Sheet brackets have to be screwed to the posts of a machine frame, and the posts are too thin to hold a thread. Design the piece between post and bracket.

- Post: 30 mm square stainless tube, 2 mm wall, outer corners of 2.5 mm radius. The piece sits on its outer face.
- The bracket's foot, 4 mm thick, must bear 10 mm out from that face.
- Two M6 × 16 screws, one above the other at 50 mm, with washers 17 mm across and 3 mm thick. The foot's holes are 10 mm wide, so that it can shift before it is clamped.
- Worst load: the bracket holds a drive of 120 N·m peak between two posts 190 mm apart, so 632 N acts up or down along each post.
- Damp, salty air; 1,200 a year.

The distance to the foot settles the thickness at 10 mm, and that is also good for the thread: a 16 mm screw loses 3 mm to the washer and 4 mm to the foot, and grips 9 mm. As the foot's holes are wide, friction holds the load: 632 / 2 = 316 N a screw, against about 6,000 × 0.15 = 900 N once it is tightened.

The pad is laser-cut from 304 plate and tapped M6 twice. It welds to the post without a change of metal. Its width is 24 mm because the tube's face is flat for only 25 mm between its corner radii; the pad sits flat, and the welds run down beside it. It is 76 mm high, 13 mm past each screw's centre, so the 17 mm washers press on metal that is backed all round. The corners have a 2 mm radius.

CAD program (CadQuery, mm):

```python
"""Bracket pad. x runs up the post, from 5 mm above the lower screw; z runs out from the post, whose face is at z = -10. The bracket's foot bears at z = 0."""

import cadquery as cq

BRACKET_PAD = 10
low, high = -5, 45

result = (
    cq.Workplane("XY", origin=((low + high) / 2, 0, 0))
    .rect(high - low + 2 * 13, 24)
    .extrude(-BRACKET_PAD)
    .edges("|Z")
    .fillet(2)
    .faces(">Z")
    .workplane(origin=(0, 0, 0))
    .pushPoints([(low, 0), (high, 0)])
    .hole(6)
)
```
